- Carries the glue valve of a dispensing robot in front of an upright bracket, and lets it go for cleaning.
- Datum: valve axis and the bracket's lower edge.
- Valve: a neck 16 mm in diameter from 4 below to 8 above the edge, then a shoulder 31 mm across that has to rest on the shelf.
- Bracket: front face 48 mm behind the axis, 48 wide. Three M3 screws come through it from behind, at the middle and 17 to each side, 4 above the edge.
- Worst load: the whole 5 kg head, 50 N downward on the axis.
- The valve must neither turn nor lift while tubes are pulled.
- A hex key reaches it only from the front half.
- Silicone and solvent wipes; 300 a year.

A hold that releases with one screw, and no marks on the valve, point to a slit ring. It is milled from 6061-T6 plate, 8 mm thick, so outline, bore and slit come from one set-up; then it is anodised blue.

The 16 mm bore sits in a ring 28 mm across, with 6 mm of wall. The valve's shoulder rests on top, so the weight does not depend on friction. Two ears reach 28 mm forward with a 3 mm slit between them. An M4 screw 19 mm ahead of the axis pulls them together; one ear is clear, the other tapped.

From the ring the sides run as tangents to the bracket's full 48 mm width. 50 N at 48 mm is 2.4 N m, or about 5 MPa across the 48 x 8 mm foot. Taken by the foot alone, it pulls with 2,400 / 4 = 600 N, so 200 N on each M3.

The part in build123d (millimetres):

```python
"""Valve shelf."""

import math
from collections import namedtuple
from build123d import *

X, Y, Z = Vector(1, 0, 0), Vector(0, 1, 0), Vector(0, 0, 1)
CUT = Mode.SUBTRACT
PITCH = {3: 0.5, 4: 0.7, 5: 0.8, 6: 1, 8: 1.25}  # ISO metric coarse
CORE = {3: 2.5, 4: 3.3, 5: 4.2, 6: 5, 8: 6.8}
CLEAR = {3: 3.4, 4: 4.5, 5: 5.5, 6: 6.6, 8: 9}
COUNTERBORE = {3: 6, 4: 8, 5: 10, 6: 12}
LEAD_IN = 0.4  # chamfer at the mouth of a seat
COUNTERSINK = 2.24  # ISO 10642 head, in thread diameters
Holes = namedtuple("Holes", "kind size at into depth sink mouth", defaults=[0, 0])
Pocket = namedtuple("Pocket", "at into along length width radius depth through mouth", defaults=[False, 0])


def grid(xs, ys, zs):
    xs, ys, zs = (v if isinstance(v, (list, tuple)) else [v] for v in (xs, ys, zs))
    return [(x, y, z) for x in xs for y in ys for z in zs]


def pair(half, middle=0):
    return [middle - half, middle + half]


def row(count, step, middle=0):
    return [middle + (k - (count - 1) / 2) * step for k in range(count)]


NEEDLE_Y = 238
Z_BACK_Y = 365
Z_CHEEK_Y = -67
TOOL_T = 6
BRACKET_W = 48
BRACKET_L = 140
BRACKET_T = 6
BRACKET_Y = Z_BACK_Y + Z_CHEEK_Y - TOOL_T
HOLDER_T, HOLDER_REACH, EAR_W, SLIT_W = 8, BRACKET_Y - BRACKET_T - NEEDLE_Y, 14, 3
BRACKET_SCREWS = Holes("sunk", 3, grid(row(3, 17), [HOLDER_T / 2, BRACKET_L - HOLDER_T / 2], 0), Z, BRACKET_T)
Holder = namedtuple("Holder", "bore outside ears screw")  # a slit ring; ears and pinch screw lie so far ahead of its middle
SHELF = Holder(16, 28, 28, 19)


def span(xs, ys, mode=Mode.ADD):
    with Locations((sum(xs) / 2, sum(ys) / 2)):
        Rectangle(abs(xs[1] - xs[0]), abs(ys[1] - ys[0]), mode=mode)


def outline(points, mode=Mode.ADD):
    Polygon(*points, align=None, mode=mode)


def mirrored(half):
    return half + [(-x, y) for x, y in reversed(half)]


def rod(d, z0, z1, mode=Mode.ADD):
    with Locations((0, 0, (z0 + z1) / 2)):
        Cylinder(d / 2, abs(z1 - z0), mode=mode)


def facing(point, way):
    """A place whose z points that way."""
    return Plane(origin=point, z_dir=way).location


def hole_d(holes):
    return CLEAR[holes.size] if holes.kind in ("clear", "sunk") else holes.size


def rounded(length, width, radius):
    if 2 * radius < width:
        RectangleRounded(length, width, radius)
    elif length > width:
        SlotOverall(length, width)
    else:
        Circle(radius)


def machine(cuts):
    """Takes holes and pockets out of the piece that is being built."""
    for cut in cuts:
        if isinstance(cut, Pocket):
            with BuildSketch(*[Plane(p, cut.along, cut.into) for p in cut.at]) as sketch:
                rounded(cut.length, cut.width, cut.radius)
            extrude(sketch.sketch, cut.depth, dir=cut.into, mode=CUT)
            if cut.mouth:
                chamfer(edges(Select.LAST).group_by(Axis((0, 0, 0), cut.into))[0], cut.mouth)
            continue
        with Locations(*[facing(p, cut.into) for p in cut.at]):
            rod(hole_d(cut), 0, cut.depth, CUT)
            if cut.kind == "blind":
                rod(CORE[cut.size], 0, cut.depth + 2 * PITCH[cut.size], CUT)
            if cut.kind == "sunk":
                head = COUNTERSINK * cut.size / 2
                Cone(head, 0, head, align=(Align.CENTER, Align.CENTER, Align.MIN), mode=CUT)
            if cut.kind == "dowel":
                with Locations((0, 0, cut.depth)):
                    Cone(cut.size / 2, 0, 0.3 * cut.size, align=(Align.CENTER, Align.CENTER, Align.MIN), mode=CUT)
            if cut.kind in ("reamed", "dowel"):
                Cone(cut.size / 2 + LEAD_IN, cut.size / 2 - LEAD_IN, 2 * LEAD_IN, align=(Align.CENTER, Align.CENTER, Align.MIN), mode=CUT)
            if cut.sink:
                rod(COUNTERBORE[cut.size], 0, cut.sink, CUT)
            if cut.mouth:
                rim = COUNTERBORE[cut.size] / 2
                Cone(rim + cut.mouth, rim - cut.mouth, 2 * cut.mouth, align=(Align.CENTER, Align.CENTER, Align.MIN), mode=CUT)


def holder_outline(holder):
    """A ring, the two tangents from it to the bracket's edges, and the ears."""
    r = holder.outside / 2
    turn = math.atan2(HOLDER_REACH, BRACKET_W / 2) - math.acos(r / math.hypot(HOLDER_REACH, BRACKET_W / 2))
    with BuildSketch() as sketch:
        Circle(r)
        outline(mirrored([(r * math.cos(turn), r * math.sin(turn)), (BRACKET_W / 2, HOLDER_REACH)]))
        span(pair(EAR_W / 2), (-holder.ears, 0))
        fillet(sketch.vertices().filter_by(lambda v: abs(abs(v.X) - EAR_W / 2) < 0.01), 4.5)
    return sketch.sketch


def pinch_screw(holder):
    return Holes("clear", 4, [(EAR_W / 2, -holder.screw, HOLDER_T / 2)], -X, (EAR_W - SLIT_W) / 2)


def holder_cuts(holder):
    pinch = pinch_screw(holder)
    return [Pocket([(0, 0, HOLDER_T)], -Z, X, holder.bore, holder.bore, holder.bore / 2, HOLDER_T, True),
            Pocket([(0, -(holder.ears + holder.bore / 2) / 2, HOLDER_T)], -Z, Y, holder.ears - holder.bore / 2 + 2 * SLIT_W,
                   SLIT_W, SLIT_W / 2, HOLDER_T, True),
            pinch, Holes("tapped", 4, [(-EAR_W / 2, -holder.screw, HOLDER_T / 2)], X, pinch.depth),
            Holes("blind", 3, grid(sorted({p[0] for p in BRACKET_SCREWS.at}), HOLDER_REACH, HOLDER_T / 2), -Y, 7.5)]


holder = SHELF

with BuildPart() as ring:
    extrude(holder_outline(holder), HOLDER_T)
    machine(holder_cuts(holder))

result = ring.part
```
